- Pivot for a hardened latching lever in a breaker mechanism; it also ties the two side plates together.
- Side plates: 28.8 mm between inner faces, 1.2 mm thick, with 3 mm holes.
- The lever is 2 mm thick, in the middle, with a 4 mm bore. It rocks about 20 degrees at each trip and reset.
- Loose spacer tubes with a 4 mm bore fill the rest of the length on both sides.
- Load at mid-length: about 335 N for as long as the breaker is on, and about 470 N for a moment in a short circuit.
- Greased once, never serviced.
- The joint to the plates is permanent.
- Two in each breaker, so 200,000 a year.

The pin needs a hard surface under the lever and soft ends that can be riveted. Case-hardening steel 16MnCr5 gives both: only the body is hardened. Cold heading forms the shouldered shape without cutting.

The body is 3.9 in diameter, 0.1 under the lever's bore. As a beam 28.8 long with the load in the middle, it sees 335 x 28.8 / 4 / 5.82 = 414 MPa, and about 580 MPa at 470 N. A 3 mm body would see more than twice that, so the full diameter runs from plate to plate.

At each end a 3 mm tenon passes through the plate and is spread to a head 4.2 wide and 0.5 high. The shoulders, 28.8 apart, set the distance between the plates, so riveting can't pinch the mechanism.

CAD program (OpenSCAD, mm):

```openscad
// Frame pin.

$fn = 96;

PIN_D = 4;
STEEL_T = 1.2;
HEAD_H = 0.5;
FRAME_X = 14.4;

d = PIN_D - 0.1;       // body
length = 2 * FRAME_X;  // length between the shoulders
tenon = 3;             // riveted ends

// Half the section of a low head that starts at this height.
function riveted_end(d, at) =
    [[d / 2, at], [0.7 * d, at], [0.7 * d, at + HEAD_H], [0, at + HEAD_H]];

function both_ends(lower, upper) = concat(
    [for (i = [len(lower) - 1 : -1 : 0]) [lower[i][0], -lower[i][1]]],
    upper
);

function pin_profile(d, length, tenon) =
    let (half = concat(
        [[d / 2, length / 2], [tenon / 2, length / 2]],
        riveted_end(tenon, length / 2 + STEEL_T)
    ))
    both_ends(half, half);

rotate_extrude()
    polygon(pin_profile(d, length, tenon));
```
